The top finishes a white 1:12 bookcase and is what collectors grip to lift it, full, at about 270 g. We need 5,000 a year.

Its underside is the datum plane. Below it is a level case head, 85 mm wide and 34 mm deep over the corner posts. Glue takes hold mainly on a ceiling board, 77 mm wide and 32.5 mm deep, centred across the width and flush with the posts' front faces. The rear of the case stands against a wall, so nothing may project there.

The alcove around the case is 105 mm wide and 45 mm deep, and 30 mm of height remains above the datum. A fixture with a plate and fence will position the piece during gluing. It is looked at closely from above and in front, in rooms with changing humidity.

Lifting calls for an edge that fingertips can find, so the top overhangs the case by 3 mm at the front and both sides. At the rear it is flush, to let the case meet the wall. That gives 91 × 37 mm.

It is 4 mm MDF: flat, free of grain under white paint, and less inclined to move with humidity than solid wood. The underside is left plain for gluing, since the fixture does the locating. A full case puts 2.7 N on 77 × 32.5 mm of ceiling board, about 0.001 MPa, so no fastener is needed.

The upper edges and the four corners are rounded to 1 mm, and the lower edge is eased to 0.5 mm, so that paint holds and fingers meet no sharp edge. A sawn blank is routed to size with its lower edge broken, then turned over for the upper rounding. That costs two set-ups.

The part in CadQuery (millimetres):

```python
"""Top. Origin in the middle of the underside."""

import cadquery as cq

WIDTH = 85        # over the posts
DEPTH = 34        # over the posts
TOP = 4
OVERHANG = 3      # of the top, at the front and sides
NOSE_R = 1        # routed edges
EASE_R = 0.5      # planed or sanded edges
TOP_W = WIDTH + 2 * OVERHANG
TOP_D = DEPTH + OVERHANG

top = (
    cq.Workplane("XY")
    .box(TOP_W, TOP_D, TOP, centered=(True, True, False))
    .edges("|Z or >Z")
    .fillet(NOSE_R)
    .faces("<Z")
    .edges()
    .fillet(EASE_R)
)

result = top
```
